Needed: 24,000 a year, twelve per lantern, of the metal edging for one half of a gabled glass wall, from the middle of its foot up one side to the gable's tip. From the foot, the pane is 214.1 mm high at the shoulder and 249.8 mm at the tip; it is 79.3 mm wide and 2.3 to 2.7 mm thick, with 0.3 mm arrises and corners rounded to 1 mm. Neighbouring walls meet it at 135 degrees along the inside edge, and the seam is filled from outside. Two pieces are door jambs: on its upright, one carries two hinges (1.5 N sideways each) and the other a latch (5 N outward). Metal at a wall corner, both edgings together, may look at most 10 mm wide. Indoor use, sometimes damp.

Thin metal alone would be too weak for a jamb, so I let the glass stiffen it. The edging is a U-channel rolled from 0.3 mm C260 brass, its web tight on the pane's edge. Its legs reach 3 mm over each face and toe in from a 2.8 mm root, and are crimped so that they grip any pane in the range. Whether the jamb takes the latch's 5 N in this way still has to be tested.

The face is 3.3 mm, which makes a wall corner look about 8.3 mm wide. The outer edges are rounded to 0.6 mm; two walls touch inside and leave a V-groove outside for solder.

One length folds twice, by 90 degrees at the foot and 48 degrees at the shoulder. The legs are notched there to close as mitres. Its ends fall at mid-foot and at the tip, so the upright that carries hinge or latch has no joint.

The model, in CadQuery:

```python
"""Wall rim, lying flat: x runs across the pane, y up it and z through its thickness.

The origin is on the pane's middle line, 0.35 mm below its foot. SHOULDER_Z and GABLE_Z
count from the lantern's underside, which is one CHANNEL below the origin.
"""

from math import asin, cos, degrees, radians, sin, tan
import cadquery as cq

SIDE = 80
SHOULDER_Z = 218
GABLE_Z = 254
SEAM = 0.1  # gap if two rims lay flat side by side; at 135 degrees their rounded edges touch
GLASS = 2.5  # stock float glass, 0.2 more or less
SLOT = 2.8  # at the root, for the thickest glass; the legs toe in, spring over the edge and grip it
STRIP = 0.3
BEND_R = 0.3
FACE = 3.3
RELIEF = 0.1  # the legs stop this short of each fold, and solder fills the mitre
CHANNEL = SLOT + 2 * STRIP
EDGE_R = BEND_R + STRIP
WEB = CHANNEL - 2 * EDGE_R
NECK = WEB - STRIP  # what the notches leave of the web at a fold
LEG = FACE - EDGE_R
TOE_IN = degrees(asin((SLOT - GLASS) / 2 / LEG))
MARGIN = EDGE_R + SEAM / 2
UP = cq.Vector(0, 0, 1)


def inset(outline, by):
    """The corners of an outline whose sides have all moved inward."""
    points = [cq.Vector(p) for p in outline]
    moved = []
    for before, at, after in zip(points[-1:] + points, points, points[1:] + points[:1]):
        u, v = (at - before).normalized(), (after - at).normalized()
        moved.append(at + UP.cross(u + v) * (by / (1 + u.dot(v))))
    return moved


def sides(outline, lengths=2):
    """Each side of the first of a rim's like lengths: start, direction, length, and the turns at its two ends."""
    points = inset(outline, MARGIN)
    runs = [b - a for a, b in zip(points, points[1:] + points[:1])]
    return [(at, run.normalized(), run.Length, degrees(before.getAngle(run)), degrees(run.getAngle(after)))
            for at, before, run, after in zip(points[:len(points) // lengths], runs[-1:] + runs, runs, runs[1:] + runs[:1])]


def mitre(turn, reach=LEG):
    """How far a leg stops short of a fold, at its free edge."""
    return RELIEF + reach * tan(radians(turn / 2))


def gabled(width, shoulder):
    tip = shoulder + (GABLE_Z - SHOULDER_Z) * width / SIDE
    return [(0, 0), (width / 2, 0), (width / 2, shoulder), (0, tip), (-width / 2, shoulder), (-width / 2, 0)]


WALL = gabled(SIDE, SHOULDER_Z - CHANNEL)


def on_bend(radius, angle):
    """A point of the bend between web and leg, by the angle turned from the web."""
    return -radius * cos(radians(angle)), WEB / 2 + radius * sin(radians(angle))


def channel(length, turn_in, turn_out):
    """One straight side of a rim along x, its legs toward +y and mitred."""
    bend = 90 + TOE_IN
    half = (
        cq.Workplane("YZ")
        .moveTo(-EDGE_R, 0)
        .lineTo(-EDGE_R, WEB / 2)
        .threePointArc(on_bend(EDGE_R, bend / 2), on_bend(EDGE_R, bend))
        .polarLine(LEG, -TOE_IN)
        .polarLine(STRIP, -90 - TOE_IN)
        .lineTo(*on_bend(BEND_R, bend))
        .threePointArc(on_bend(BEND_R, bend / 2), (-BEND_R, WEB / 2))
        .lineTo(-BEND_R, 0)
        .close()
        .extrude(length)
    )
    for end, way, turn in ((0, 1, turn_in), (length, -1, turn_out)):
        notch = [(0, -EDGE_R), (RELIEF, -EDGE_R), (RELIEF, 0), (mitre(turn, FACE), FACE), (0, FACE)]
        half = half.cut(
            cq.Workplane("XY", origin=(0, 0, NECK / 2))
            .polyline([(end + way * x, y) for x, y in notch])
            .close()
            .extrude(CHANNEL / 2)
        )
    return half.mirror("XY", union=True)


runs = sides(WALL)

part = cq.Workplane("XY")
for at, way, *sizes in runs:
    place = cq.Location(cq.Plane(at, way, UP))
    part = part.add(channel(*sizes).val().moved(place))
part = part.combine()

for at, way, length, _, turn in runs[:-1]:
    corner = at + way * length
    fold = (
        cq.Workplane(cq.Plane(corner, way.cross(UP), way * -1))
        .center(0, 0)
        .moveTo(BEND_R + STRIP / 2, 0)
        .rect(STRIP, NECK)
        .revolve(turn, (0, 0, 0), (0, 1, 0))
    )
    part = part.union(fold)

result = part
```
